The nose of a robot vacuum cleaner rests on a free-swivelling roller, and this part holds that roller. It turns in a round well at least 42.3 mm across, whose roof lies 27.1 mm above the floor. A steel stem 4 mm in diameter turns in the roof; the shoulder of its 7 mm head sits 3.8 mm below the roof, and the head is 1.1 mm thick. The roller is a barrel 22 mm in diameter and 19 mm wide, on a steel axle of 2.5 x 28 mm. It must follow the robot's direction by itself. Coming off a door sill can put the whole 26 N on it. There is dust and hair, and the owner should be able to take the roller out by hand. 50,000 a year.

To follow by itself, the roller must trail the stem. I set its axle 7 mm off the swivel axis, so its crown reaches 18 mm, inside the cup's 20 mm radius. At 10 mm it would reach 21 mm and nearly touch the well.

Acetal slides well against the roof and is springy enough for a light snap fit. The axle's seats open downward through mouths 2.4 mm wide, and a slit 1 mm wide runs round each side of a mouth and frees it from bowl and box. Plain sides, 1.9 mm thick and only some 2 mm long, would be too stiff for the owner's hand: at a mouth of 2.16 mm, each must give 0.17 mm to pass the 2.5 mm axle. Even standing free they would strain by 1.5 × 1.9 × 0.17/2² = 12%, where acetal bears about 4% again and again, and the pull would be hundreds of newtons. A wider mouth alone isn't enough, because the bowl and the roller's box would hold plain sides at foot and ends. The slits end just above the axle. Each leaves a tongue 0.8 mm thick and 3 mm wide, which hangs from above and is some 1.5 mm long from its lip to where it thickens over the axle. Each tongue gives 0.05 mm, strains by 1.5 × 0.8 × 0.05/1.5² = 2.7% and presses with 2800 × 3 × 0.8³ × 0.05/(4 × 1.5³) = 16 N. With the slope at the lip and a friction of 0.2, the axle lets go at some 9 N an end. The floor pushes the axle into the closed end, and the load never acts on the mouth. At 26 N each end sees 13/(2.5 × 3) = 1.7 MPa.

The roller has at least 0.5 mm at each side and 0.8 mm toward the stem. The stem presses into a 3.92 mm bore, through a boss that bears on the well's roof. Round the roller's box the cup is a thin bowl of about 2 mm, which moulds evenly, and its rounded lower edge rides over sills.

CAD program (CadQuery, mm):

```python
"""Caster cup."""

from math import radians, tan
import cadquery as cq

WALL = 2
DRAFT = 0.6
TOP = 75
CASTER_ROOF = 27.1
TRAIL = 7
CASTER_R = 11
CASTER_WIDE = 19


def prism(x0, x1, y0, y1, z0, z1, r=0, widen=False):
    """The outline at z0, drawn to z1; it narrows on the way by the draft.

    With widen, the outline is that of the narrow end at z1.
    """
    if widen:
        spread = abs(z1 - z0) * tan(radians(DRAFT))
        x0, x1, y0, y1 = x0 - spread, x1 + spread, y0 - spread, y1 + spread
        r = r + spread if r else 0
    outline = cq.Sketch().rect(x1 - x0, y1 - y0)
    if r:
        outline = outline.vertices().fillet(r)
    return (
        cq.Workplane("XY", origin=((x0 + x1) / 2, (y0 + y1) / 2, z0))
        .placeSketch(outline)
        .extrude(z1 - z0, taper=DRAFT)
    )


def spun(r0, z0, corner, r1, z1):
    """A bowl's profile turned about an upright axis; the seam lies to the rear."""
    profile = (
        cq.Sketch()
        .polygon([(0, z0), (r0, z0), (r1, z1), (0, z1), (0, z0)])
        .vertices("<Y and (not <X)")
        .fillet(corner)
    )
    return cq.Workplane("YZ").placeSketch(profile).revolve(360, (0, 0, 0), (0, 1, 0))


CUP_R, CUP_ROOF, AXLE_R, AXLE_LONG, STEM_R = 20, 23.3, 1.25, 28, 2

half, hood = CASTER_WIDE / 2 + 0.5, CASTER_R + 0.9
outside = spun(CUP_R - 0.2, 6.5, 11, CUP_R, CUP_ROOF + WALL)

# The hollow runs round the hood, with rounded corners where the hood meets the bowl.
hollow = spun(CUP_R - 2, 8.3, 9.2, CUP_R - 1.8, CUP_ROOF + 3).cut(
    prism(-half - 1.8, half + 1.8, -CUP_R - 2, hood - TRAIL + 1.8, 0, TOP, 2.7)
)
hood_foot = cq.selectors.BoxSelector((-12, -12, 8), (12, 6.8, 14))
hood_ends = cq.selectors.BoxSelector((-12, -15, 14), (12, -13, 26))
hollow = hollow.edges(hood_foot + hood_ends).fillet(0.9)

# The axle's block stands in the hollow.
hollow = hollow.cut(
    prism(-AXLE_LONG / 2 - 1.5, AXLE_LONG / 2 + 1.5, -TRAIL - 3, -TRAIL + 3, 0, CASTER_R + 3.5)
)
body = outside.cut(hollow)

roller_room = (
    prism(-half, half, -CUP_R - 2, hood - TRAIL, 0, CUP_ROOF, 0.9, widen=True)
    .faces(">Z")
    .edges()
    .fillet(0.8)
)
body = body.cut(roller_room)

stem_boss = (
    cq.Workplane("XY", origin=(0, 0, CUP_ROOF + 1))
    .circle(4.2)
    .extrude(CASTER_ROOF - CUP_ROOF - 1, taper=DRAFT)
)
stem_bore = (
    cq.Workplane("XY", origin=(0, 0, CUP_ROOF - 0.5))
    .circle(STEM_R - 0.04)
    .extrude(CASTER_ROOF - CUP_ROOF + 1)
)
body = body.union(stem_boss).cut(stem_bore)

# The axle snaps into seats that are open below.
seat_long = AXLE_LONG + 0.4
seat_plane = cq.Workplane("YZ", origin=(-seat_long / 2, 0, 0))
seat = seat_plane.moveTo(-TRAIL, CASTER_R).circle(AXLE_R).extrude(seat_long)
mouth = (
    seat_plane.polyline(
        [
            (-TRAIL + s * w, z)
            for s, w, z in (
                (1, 1.2, CASTER_R),
                (1, 1.2, 10),
                (1, 1.6, 5),
                (-1, 1.6, 5),
                (-1, 1.2, 10),
                (-1, 1.2, CASTER_R),
            )
        ]
    )
    .close()
    .extrude(seat_long)
)
body = body.cut(seat.union(mouth))

# Slits round the seats' sides leave tongues that give way to the axle.
tongues = prism(
    0.8 - AXLE_LONG / 2, AXLE_LONG / 2 - 0.8, -TRAIL - 2, -TRAIL + 2, CASTER_R + 1.5, 0
)
slits = prism(
    -AXLE_LONG / 2 - 0.3,
    AXLE_LONG / 2 + 0.3,
    -TRAIL - 3,
    -TRAIL + 3,
    0,
    CASTER_R + 1.5,
    widen=True,
).cut(tongues)

result = body.cut(slits)
```
